A touch panel on a training bench sits in a sloping sheet-metal case that is open below and behind. This part fixes the case to the table and closes its back; the yearly need is 100. The table has M6 slots from cheek to cheek, 23 and 46 mm before and behind the foot's middle. The case's cheeks stand 222 mm apart inside. Taking the middle of the foot on the table as datum, each cheek has two holes for M4 screws, 20 mm to the front and rear and 16 mm up, and these screws go in from outside. The cheeks' rear edges start 36 mm behind the datum and lean backwards at 65 degrees to the table, up to 157 mm high. The screen's housing hangs between the cheeks, its lower rear edge 81 mm behind the datum and 130 mm up. One 4.5 mm cable enters from behind. Students press on the screen all day.

Base, two ears and back can all come from one blank, so I laser-cut and fold it from 2 mm DC01 steel and paint it.

The ears stand 222 mm apart over their outer faces and touch the cheeks inside. Nobody can hold a nut there once the case is on, so the ears have 5.4 mm holes for pressed-in M4 clinch nuts.

The back is bent up by 65 degrees to follow the cheeks' rear edges, and passes the screen's housing by 11 mm. With 4 degrees more, its top would stand 13 mm in front of those edges, and it would pass the housing by only 1.5 mm, where one degree of error in the bend moves it by 2.4 mm. The back is 214 mm wide and 160 mm long, and covers most of the opening. A 26 mm hole near its lower end takes a rubber grommet, so that the cable doesn't rub on a cut edge.

Two 6.6 mm holes take the table's M6 screws. They lie 46 mm apart across the slots, in the two nearest the foot's middle, and 120 mm apart along them, at opposite corners, which stops the foot from turning.

CAD program (CadQuery, mm):

```python
"""Panel foot."""

import math
import cadquery as cq

CLEARANCE = {3: 3.4, 4: 4.5, 5: 5.5, 6: 6.6, 8: 9}
SLOT_PITCH = 23
GROMMET_HOLE = 26
PANEL_W = 225
SHEET_T = 1.5
SHEET_R = 2
PANEL_LEAN = 65  # the cheeks' rear edges, in degrees to the table
PANEL_FOOT_W = 60
PANEL_FOOT_T = 2
PANEL_BACK_L = 160
PANEL_SCREW_X = 20
PANEL_SCREW_Z = 16
PANEL_BOLTS, CLINCH_HOLE = [(-SLOT_PITCH, -60), (SLOT_PITCH, 60)], 5.4


def on_bend(radius, angle, t, r):
    """A point of the bend's section: x outward from the edge, y up."""
    a = math.radians(angle)
    return radius * math.sin(a), t + r - radius * math.cos(a)


def fold(plane, angle, t, r, length, width):
    """A bend and its flange. The plane lies across the middle of the edge: x outward, y up."""
    return (
        cq.Workplane(plane)
        .moveTo(0, 0)
        .threePointArc(on_bend(t + r, angle / 2, t, r), on_bend(t + r, angle, t, r))
        .polarLine(length, angle)
        .polarLine(t, angle + 90)
        .polarLine(length, angle + 180)
        .threePointArc(on_bend(r, angle / 2, t, r), (0, t))
        .close()
        .extrude(width / 2, both=True)
    )


half, back, tab = PANEL_W / 2 - SHEET_T - PANEL_FOOT_T - SHEET_R, 1 - PANEL_FOOT_W / 2 - 3, PANEL_SCREW_X + 7

base = (
    cq.Workplane("XY")
    .moveTo(back + (PANEL_FOOT_W + 2) / 2, 0)
    .rect(PANEL_FOOT_W + 2, 2 * half)
    .pushPoints(PANEL_BOLTS)
    .circle(CLEARANCE[6] / 2)
    .extrude(PANEL_FOOT_T)
)

# side tabs with their clinch holes
side = fold(cq.Plane((0, half, 0), (0, 1, 0), (1, 0, 0)), 90, PANEL_FOOT_T, SHEET_R, 20, 2 * tab)
clinch_holes = (
    cq.Workplane("XZ")
    .pushPoints([(k * PANEL_SCREW_X, PANEL_SCREW_Z) for k in (-1, 1)])
    .circle(CLINCH_HOLE / 2)
    .extrude(PANEL_W / 2, both=True)
)
sides = side.union(side.mirror("XZ")).cut(clinch_holes)

# leaning back with the grommet hole
rear = fold(cq.Plane((back, 0, 0), (-1, 0, 0), (0, 1, 0)), PANEL_LEAN, PANEL_FOOT_T, SHEET_R, PANEL_BACK_L, 2 * half)
out, up = on_bend(PANEL_FOOT_T + SHEET_R, PANEL_LEAN, PANEL_FOOT_T, SHEET_R)
lean = math.radians(PANEL_LEAN)
grommet_hole = (
    cq.Workplane(cq.Plane((back - out, 0, up), (0, 1, 0), (math.sin(lean), 0, math.cos(lean))))
    .moveTo(half - 40, 30)
    .circle(GROMMET_HOLE / 2)
    .extrude(2 * PANEL_FOOT_T, both=True)
)

result = base.union(sides).union(rear.cut(grommet_hole))
```
